- Carries a dial vacuum gauge on its port and leads vacuum to its sensing tube.
- Datum: port axis; z = 0 at the case's rearmost plane, z forward, y up (mm).
- Port: female G1/8, taped. A 14 mm spanner applies 5 N·m behind z = 0.
- Case: floor's inner face at z = 2.8, square hole 14.3. M3 screws at (±4.7, 15.5) reach 4.6 past it.
- Tube: flat, 11 (along z) x 1.6, sealed in for good, centred at y 20.12, z 9.4. Its straight end runs from x = 7 to x = 4.
- Movement plate: rests at z = 7.4. M2 screws at (±5, 11) reach 4 deep; pegs 2.45 x 0.5 high at (-4.5, 5.5) and (4.5, -5.5).
- A plug with a 2.1 x 1.3 shank can close one drilling.
- Room: radius 25, z up to 19. The movement fills the space before z = 7.4 below y = 17.
- Air or nitrogen, 1 bar of vacuum; 100,000 a year.

The interfaces spread 21 mm to one side of the thread, so bar stock would mostly become chips. I forge it in brass CW617N, parted on x = 0 with 3 degrees of draft, and machine the seats at z = 2.8 and z = 7.4.

The spanner square is 13.8 mm. At the thread root, 5 N·m gives 16 x 5000 / (π x 8.566³) = 41 MPa.

Straight drillings make the passage. A 2.2 mm inlet bore meets a 2.2 mm cross drilling from the top, which leaves 2.1 mm of brass to each M3 hole. The tube's pocket is 11.1 x 1.7 mm and 3 mm deep, for a solder gap of 0.05 mm all round. A well 1.5 mm deep in its floor sets the mouth of the 1.2 mm feed hole back from the tube's end, away from the solder joint.

The model, in build123d:

```python
"""Socket."""

from math import cos, radians, tan
from build123d import *

CASE_T = 0.4
CASE_D = 51.9
RECESS_H = 2.4
CASE_SCREWS = [(-4.7, 15.5), (4.7, 15.5)]
THREAD_D = 9.728
THREAD_L = 7.5
RUN_OUT = 0.7
STEM_L, STEM_CHAMFER, NECK_D, NECK_Z, CONE_SLOPE = 14.5, 0.7, 10.5, -4.3, 26
SQUARE = 13.8
BORE_D, BORE_MOUTH = 2.2, 2.8
SEAT_Z = RECESS_H + CASE_T
BLOCK_W, BLOCK_T, HEEL_Y, FOOT_Y, TOP_Y, FOOT_Z = 14, 4.6, -8.5, 18, 23, 16.5
FORGE_STOCK, FORGE_DRAFT, FORGE_R = 1.1, 3, 1.5
BLOCK_Z, DUCT_Z = SEAT_Z + BLOCK_T, SEAT_Z + BLOCK_T / 2
BORE_L, FEED_D, POCKET_L, SOLDER_GAP = 20, 1.2, 3, 0.05
WELL_L, WELL_W, WELL_DEPTH = 5, 1.5, 1.5  # a well in the pocket's floor keeps spare solder from the feed hole
MOVEMENT_SCREWS = [(-5, 11), (5, 11)]
PEGS = [(-4.5, 5.5), (4.5, -5.5)]
PEG_HOLE = 2.5
PEG_HOLE_L = 1
TUBE_R = 22
TUBE_W = 1.6
TUBE_H = 11
TUBE_Z = 9.4
KNEE_R = 8
KNEE_ARC = 30
ROOT_Y = (TUBE_R - KNEE_R) * cos(radians(KNEE_ARC)) + KNEE_R


def socket_forging():
    """Square, block and foot as forged, parted on x = 0, with stock on the faces that are cut."""
    flat, back, front, foot, nose = SQUARE / 2 + FORGE_STOCK, SEAT_Z - FORGE_STOCK, BLOCK_Z + FORGE_STOCK, FOOT_Y - FORGE_STOCK, NECK_Z - FORGE_STOCK
    with BuildPart() as forging:
        with BuildSketch(Plane.YZ) as side:
            Polygon((HEEL_Y, nose), (flat, nose), (flat, back), (TOP_Y, back), (TOP_Y, FOOT_Z), (foot, FOOT_Z), (foot, front), (HEEL_Y, front), align=None)
            fillet(side.vertices(), FORGE_R)
        extrude(amount=BLOCK_W / 2)
        draft(forging.faces().filter_by(Plane.YZ, reverse=True), Plane.YZ, FORGE_DRAFT)
        mirror(about=Plane.YZ)
    return forging.part


r, neck_r, thread_z = THREAD_D / 2, NECK_D / 2, THREAD_L + RUN_OUT - STEM_L
with BuildPart() as stem:
    with BuildSketch(Plane.XZ):
        Polygon((0, -STEM_L), (r - STEM_CHAMFER, -STEM_L), (r, STEM_CHAMFER - STEM_L), (r, thread_z), (neck_r, thread_z + RUN_OUT), (neck_r, NECK_Z),
                (SQUARE, NECK_Z + (SQUARE - neck_r) * tan(radians(CONE_SLOPE))), (SQUARE, SEAT_Z), (0, SEAT_Z), align=None)
    revolve()
    Box(SQUARE, SQUARE, 2 * STEM_L, mode=Mode.INTERSECT)
with BuildPart() as socket:
    add(socket_forging())
    split(bisect_by=Plane.XY.offset(SEAT_Z))
    with Locations((0, FOOT_Y, BLOCK_Z)):  # the movement's seat
        Box(CASE_D, CASE_D, FOOT_Z, align=(Align.CENTER, Align.MAX, Align.MIN), mode=Mode.SUBTRACT)
    add(stem.part)
    with Locations(Plane((0, 0, -STEM_L), z_dir=(0, 0, -1))):  # inlet
        CounterSinkHole(BORE_D / 2, BORE_MOUTH / 2, BORE_L, 90)
    with Locations(Plane((0, TOP_Y, DUCT_Z), z_dir=(0, 1, 0))):  # cross drilling
        Hole(BORE_D / 2, TOP_Y)
    with BuildSketch(Plane.YZ.offset(BLOCK_W / 2)), Locations((ROOT_Y, TUBE_Z)):  # the tube's pocket
        SlotOverall(TUBE_H + 2 * SOLDER_GAP, TUBE_W + 2 * SOLDER_GAP, rotation=90)
    extrude(amount=-POCKET_L, mode=Mode.SUBTRACT)
    with BuildSketch(Plane.YZ.offset(BLOCK_W / 2 - POCKET_L)), Locations((ROOT_Y, DUCT_Z + (WELL_L - WELL_W) / 2)):
        SlotOverall(WELL_L, WELL_W, rotation=90)
    extrude(amount=-WELL_DEPTH, mode=Mode.SUBTRACT)
    with Locations(Plane((BLOCK_W / 2, ROOT_Y, DUCT_Z), z_dir=(1, 0, 0))):
        Hole(FEED_D / 2, BLOCK_W / 2)
    with Locations((0, 0, BLOCK_Z)), Locations(PEGS):
        Hole(PEG_HOLE / 2, PEG_HOLE_L)
    for d, places in ((3, CASE_SCREWS), (2, MOVEMENT_SCREWS)):
        with Locations(places):  # tapped M3 and M2
            Hole(d / 2)

result = socket.part
```
